Headgear with an aerial gives a small toy figure its robot look, and it must stay on when the figure is turned over. It fits a head 10.5 mm square with edges rounded to 0.9 mm and, in the middle of its crown, a stud 4.8 across and 1.7 high; the eyes, 1.4 across, are 3.8 below the crown and must stay clear, as must the body, 9.6 below it. It may rise 10 mm above the crown. A thumb presses on top with 20 N, and 30,000 are needed a year.

The helmet has to grip a stud for years, so it is transparent ABS, which bears that steady stress without crazing as PC would.

Three ribs in the crown's hole each overlap the stud by 0.1 mm and crush to fit, so size scatter changes the grip less than it would in a plain tight hole. The crown is 1.8 mm thick and lies flat on the head; it stands just above the stud and takes the thumb.

The sides clear the head by 0.1 mm and are 1.5 mm thick at their lower edge. In front the brow ends 2.7 mm below the crown, 0.4 mm above the eyes. At the back a skirt runs down to 6.5 mm.

The forked antenna is 3.6 mm high, with prongs 0.95 mm wide so that they fill. A slide from behind forms the stem under the fork. The stem bears a thumb shared by both prongs (10 MPa); on one prong alone it may break.

CAD program (CadQuery, mm):

```python
"""Helmet."""

import cadquery as cq

STUD_D = 4.8
PLAY = 0.1
LEAD_IN = 0.3
DRAFT = 1.0
HEAD_W = 10.5
HEAD_R = 0.9
HELMET_W, HELMET_TOP, HELMET_R = 13.7, 1.8, 1.2
BROW_DROP, SKIRT_DROP, SKIRT_Y, SKIRT_R = 2.7, 6.5, 0.6, 0.7
RIBS, RIB_R, RIB_CRUSH = 3, 0.4, 0.1  # crush ribs on the stud
ANTENNA_X, ANTENNA_T, ANTENNA_H = 3.3, 1.2, 3.6
STEM_W, STEM_H, CROTCH_W, CROTCH_H = 1.6, 1.3, 0.6, 2.15
FORK_W, PRONG_W = 3.7, 0.95  # prongs of 0.65 would not fill


def helmet_face_opening():
    """Seen from the side: what is open under the brow and ahead of the skirt."""
    return (
        cq.Workplane("XY")
        .box(2 * HELMET_W, 2 * HELMET_W, HELMET_W, centered=(True, False, False))
        .edges("|X and >Y and >Z")
        .fillet(SKIRT_R)
        .translate((0, SKIRT_Y - 2 * HELMET_W, -BROW_DROP - HELMET_W))
    )


def make_helmet():
    helmet = (
        cq.Workplane("XY", origin=(0, 0, -SKIRT_DROP))
        .rect(HELMET_W, HELMET_W)
        .extrude(SKIRT_DROP + HELMET_TOP, taper=DRAFT / 2)
        .edges("not <Z")
        .fillet(HELMET_R)
    )
    head = (
        cq.Workplane("XY", origin=(0, 0, -SKIRT_DROP))
        .placeSketch(
            cq.Sketch().rect(HEAD_W + 2 * PLAY, HEAD_W + 2 * PLAY).vertices().fillet(HEAD_R)
        )
        .extrude(SKIRT_DROP, taper=DRAFT / 2)
        .faces(">Z")
        .edges()
        .fillet(HEAD_R - PLAY)
    )
    helmet = helmet.cut(head).cut(helmet_face_opening())

    # The crown is pressed on the head's stud by three ribs
    grip = STUD_D / 2 - RIB_CRUSH
    ribs = (
        cq.Workplane("XY")
        .polarArray(grip + RIB_R, 0, 360, RIBS)
        .circle(RIB_R)
        .extrude(HELMET_TOP)
    )
    stud = cq.Workplane("XY").circle((STUD_D + PLAY) / 2).extrude(HELMET_TOP).cut(ribs)
    lead_in = cq.Workplane(obj=cq.Solid.makeCone(grip + LEAD_IN, grip - LEAD_IN, 3 * LEAD_IN))
    helmet = helmet.cut(stud).cut(lead_in)

    # Forked antenna, its arms at 45 degrees
    gap = FORK_W / 2 - PRONG_W
    half = [
        (STEM_W / 2, 0),
        (STEM_W / 2, STEM_H),
        (FORK_W / 2, STEM_H + (FORK_W - STEM_W) / 2),
        (FORK_W / 2, ANTENNA_H),
        (gap, ANTENNA_H),
        (gap, CROTCH_H + gap - CROTCH_W / 2),
        (CROTCH_W / 2, CROTCH_H),
    ]
    antenna = (
        cq.Workplane("XZ", origin=(ANTENNA_X, ANTENNA_T / 2, HELMET_TOP))
        .polyline(half + [(-x, z) for x, z in reversed(half)])
        .close()
        .extrude(ANTENNA_T)
    )
    return helmet.union(antenna)


result = make_helmet()
```
